- Clear top of a spin coater's lid: the operator watches the wafer through it and drips resist through its middle.
- Lid ring: a recess 241.9 mm across and 3 mm deep, open to the bowl inside 209 mm. The top should end flush, so that it wipes clean.
- An O-ring of 215.57 x 2.62 mm lies in the recess's floor and has to be pressed evenly all round.
- The ring has 16 M3 threads on a 232 mm circle, the first 11.25° from the front-to-rear line.
- Pipette bush: snaps into the centre. Its neck is 18.9 mm, its barb 19.7 mm, and it grips 3 mm of thickness.
- A 57 x 33 mm label sticks on top, 82 mm from the centre.
- Photoresist, acetone and isopropanol hit the underside and are wiped off the top, at room temperature.
- 400 a year.

Acetone rules out acrylic and polycarbonate, the usual clear sheets. ETFE resists it and stays clear enough to watch the wafer. At 400 a year the disc is routed from 3 mm sheet, with no mould.

It is 241.3 mm across, 0.3 mm clear of the recess all round, and as thick as the recess is deep, so it lies flush. ETFE is soft and would lift off the O-ring between widely spaced screws. All 16 threads are used, which puts a screw every π × 232 / 16 = 46 mm.

The screw holes are countersunk, so no heads stand up in the way of a cloth. Each countersink is 1.45 mm deep and leaves about 1.5 mm of sheet under the head. The holes lie outside the O-ring, so liquid from the bowl does not reach the screws.

The centre hole is 19 mm. The bush's 18.9 mm neck drops in, and its 19.7 mm barb snaps behind the edge.

The part in OpenSCAD (millimetres):

```openscad
// Window.

$fn = 96;

WINDOW_D = 241.3;
WINDOW_T = 3;
DISPENSE_D = 19;
WINDOW_HOLES = 16;
WINDOW_SCREW_R = 116;
CLEARANCE = 3.4;  // M3
SUNK_HEAD = 6.3;  // diameter
eps = 0.01;

module on_circle(r, count, z = 0, start = 0) {
    for (k = [0 : count - 1])
        rotate([0, 0, start + 360 * k / count])
            translate([r, 0, z])
                children();
}

// Screw hole with a 90 degree countersink, down from z = 0
module countersunk(d, head, depth) {
    sink = (head - d) / 2;
    translate([0, 0, -depth - eps])
        cylinder(d = d, h = depth + 2 * eps);
    translate([0, 0, -sink])
        cylinder(d1 = d, d2 = head + 2 * eps, h = sink + eps);
}

module window() {
    difference() {
        cylinder(d = WINDOW_D, h = WINDOW_T, $fn = 360);
        translate([0, 0, -eps])
            cylinder(d = DISPENSE_D, h = WINDOW_T + 2 * eps);
        on_circle(WINDOW_SCREW_R, WINDOW_HOLES, WINDOW_T, 180 / WINDOW_HOLES)
            countersunk(CLEARANCE, SUNK_HEAD, WINDOW_T);
    }
}

window();
```
